One side of the robot's forearm is an open tray in which a toothed belt runs. Close it against spatter and dust, so that a fitter can still get at the belt.

The tray's rim is flat, with a 5 mm wide gasket, 1 mm thick. From the wrist axis, its outline has these corners (x, z, radius in mm): (−53, 52, 51), (50, 54, 400), (330, 88, 300), (400, 87, 12), (459, 55, 10), (433, −51, 10), (195, −23, 400), (−53, −62, 51).

M4 threads, 9 mm deep, lie at (−30, 34), (150, 58), (304, 77), (448, 50), (425, −41), (304, −27), (150, −21) and (−30, −35).

Pulley screws stand 17.8 mm above the rim. The cover may rise 40 mm, as the forearm enters narrow frames. It gets knocked against work. 400 a year.

The cover is a shallow shell half a metre long that takes knocks. At 400 a year a die would be hard to pay off, so it is sand-cast in aluminium A356, its joint face and holes are machined, and it is painted.

The outline follows the tray's rim. The main wall lies 22.5 mm above the joint and is 4 mm thick. That leaves 18.5 mm inside and, with the squeezed gasket, about 1.5 mm over the pulley screws. The flanks lean inward so that the pattern draws.

Eight bosses inside carry the screws down to the rim, so tightening does not bend the shell. The 4.5 mm holes have 8 mm counterbores with their seats 16 mm above the joint. An M4 head then ends 2.5 mm below the surface and cannot catch.

Outside there is a raised panel and three slanted ribs. The highest point is 24.5 mm above the joint.

CAD program (CadQuery, mm):

```python
"""Near cover. x and z run from the wrist axis; the joint face lies at y = 0, and the cover rises toward -y."""

import math
import cadquery as cq

STOCK = 3


def rounded(corners, inset=0.0):
    """For each corner (u, v, radius) of a polygon, moved in by inset: the start, middle and end of its arc."""
    points = [cq.Vector(u, v) for u, v, _ in corners]
    hand = math.copysign(1, sum(a.cross(b).z for a, b in zip(points, points[1:] + points[:1])))
    arcs = []
    for k, point in enumerate(points):
        come, go = (point - points[k - 1]).normalized(), (points[(k + 1) % len(points)] - point).normalized()
        turn = math.atan2(come.cross(go).z, come.dot(go))
        left = cq.Vector(0, 0, 1).cross(come + go).normalized()
        point = point + left * (hand * inset / math.cos(turn / 2))
        radius = max(corners[k][2] - hand * math.copysign(1, turn) * inset, min(corners[k][2], 2))
        reach = radius * math.tan(abs(turn) / 2)
        arcs.append((point - come * reach, point + left * math.copysign(radius / math.cos(turn / 2) - radius, turn), point + go * reach))
    return arcs


def outline(workplane, corners, inset=0.0):
    """Draws the rounded polygon on the workplane."""
    arcs = rounded(corners, inset)
    workplane = workplane.moveTo(arcs[0][0].x, arcs[0][0].y)
    for k, (start, middle, end) in enumerate(arcs):
        if k:
            workplane = workplane.lineTo(start.x, start.y)
        workplane = workplane.threePointArc((middle.x, middle.y), (end.x, end.y))
    return workplane.close()


def block(plane, corners, length, inset, end_inset):
    """A drafted form that rises from the plane, with the outline's inset at its root and at its end."""
    root = outline(cq.Workplane(plane), corners, inset)
    return outline(root.workplane(offset=length), corners, end_inset).loft(ruled=True)


BEAM_OUTLINE = [(-53, 52, 51), (50, 54, 400), (330, 88, 300), (400, 87, 12), (459, 55, 10), (433, -51, 10), (195, -23, 400), (-53, -62, 51)]
COVER_BOSS_D = 9
COVER_SCREWS = [(-30, 34), (150, 58), (304, 77), (448, 50), (425, -41), (304, -27), (150, -21), (-30, -35)]

COVER_HIGH, COVER_WALL, COVER_SEAT = 22.5, 4, 16
COVER_FACET = [(-44, 6, 8), (205, 30, 160), (296, -20, 3), (336, -25, 3), (238, 68, 3), (50, 46, 300), (-26, 42, 20)]
COVER_RIBS = [((292, 52), (360, -16)), ((322, 48), (388, -15)), ((355, 40), (413, -15))]


def tray(depth, wall, edge):
    """The hollow of the cover, which leaves a boss at each cover screw."""
    draft = math.tan(math.radians(2))
    top = wall - COVER_HIGH + depth
    hollow = block(cq.Plane.XZ((0, top, 0)), BEAM_OUTLINE, depth, wall, wall + depth * draft)
    hollow = hollow.faces("<Y").edges().fillet(edge)
    boss = cq.Solid.makeCone(COVER_BOSS_D / 2, COVER_BOSS_D / 2 + (depth + 2) * draft, depth + 2)
    bosses = (
        cq.Workplane("XZ", origin=(0, top + 1, 0))
        .pushPoints(COVER_SCREWS)
        .eachpoint(lambda place: boss.moved(place), useLocalCoordinates=True)
    )
    return hollow.cut(bosses)


def cover_body():
    cover = block(cq.Plane.XZ((0, STOCK, 0)), BEAM_OUTLINE, COVER_HIGH + STOCK, -0.2, 1)
    cover = cover.faces("<Y").edges().fillet(4)
    cover = cover.union(block(cq.Plane.XZ((0, 0.5 - COVER_HIGH, 0)), COVER_FACET, 2, -1, 2))
    for (x0, z0), (x1, z1) in COVER_RIBS:
        rib = cq.Plane(
            origin=((x0 + x1) / 2, 0.5 - COVER_HIGH, (z0 + z1) / 2),
            xDir=(x1 - x0, 0, z1 - z0),
            normal=(0, -1, 0),
        )
        u, v = math.hypot(x1 - x0, z1 - z0) / 2, 5 / 2
        cover = cover.union(block(rib, [(u, v, 2.2), (-u, v, 2.2), (-u, -v, 2.2), (u, -v, 2.2)], 2.5, -2.5, 0))
    return cover


cover = cover_body().cut(tray(COVER_HIGH + 1, COVER_WALL, 1.5))

# The joint face
cover = cover.cut(cq.Workplane("XY", origin=(205, 0, 14)).box(530, STOCK + 1, 160, centered=(True, False, True)))

# Clearance holes for the M4 cover screws
cover = (
    cover.copyWorkplane(cq.Workplane("XZ", origin=(0, -COVER_HIGH - 3, 0)))
    .pushPoints(COVER_SCREWS)
    .cboreHole(4.5, 8, COVER_HIGH + 3 - COVER_SEAT)
)

result = cover
```
